In a fuel pump, the rocker arm turns on a 6.35 mm steel pin. The pin's ends lie in two blind slots in an aluminium casting, open toward the engine. This part keeps the pin at the bottom of its slot. Measure from the pin's axis.

- Slot: 6.3 mm wide at the axis, within 0.05 mm; each flank opens by 1.5° toward the engine.
- Along the pin, the slot gives 6.8 mm of room.
- The engine's flat face closes the slot 8 mm from the axis. Nothing may hold the casting off that face.
- The arm's spring pushes the pin toward the engine with up to 70 N, shared by two of these parts.
- No play may develop at 3,000 strokes a minute, in oil at up to 120 °C.
- It is fitted once and never removed.
- 60,000 a year.

Each part holds only 35 N, but it must take up all play, so I make it a wedge with the slot's own 1.5° flanks and 0.06 mm more width. Driven in until it touches the pin, it is tight on both sides, even in a slot that is 0.05 mm wide of its size.

It is 4.7 mm long and grows from 6.5 to 6.8 mm in width. It ends 7.9 mm from the pin's axis, 0.1 mm under the face, so the engine backs it but is not held off. Chamfers of 1.2 mm on the outer edges give the casting's metal a place to go when the slot is staked over. The inner corners are rounded by 0.5 mm to start it in the slot.

The outline is the same over its 6 mm along the pin. That suits pressing from steel powder and sintering, which gives the taper without machining 60,000 pieces.

The part in CadQuery (millimetres):

```python
"""Pin wedge."""

from math import radians, tan
import cadquery as cq

DRAFT = 1.5
FACE_X = 75
PIVOT = cq.Vector(67, 0, 49.5)
PIN_D = 6.35
SLOT_W = 6.3
WEDGE_W = 6
WEDGE_END = FACE_X - PIVOT.x - 0.1
WEDGE_CHAMFER = 1.2
WEDGE_TIGHT = 0.06


def taper(start, end, width):
    """What lies between a pin slot's flanks from start to end, measured from the pivot, where they are width apart."""
    near, far = (width / 2 + x * tan(radians(DRAFT)) for x in (start, end))
    return [(start, -near), (end, -far), (end, far), (start, near)]


tight = WEDGE_TIGHT
width = WEDGE_W

wedge = (
    cq.Workplane("XZ")
    .polyline(taper(PIN_D / 2, WEDGE_END, SLOT_W + tight))
    .close()
    .extrude(width / 2, both=True)
    .edges("|Y").edges("<X").fillet(0.5)
    .edges("|Y").edges(">X").chamfer(WEDGE_CHAMFER)
)

result = wedge
```
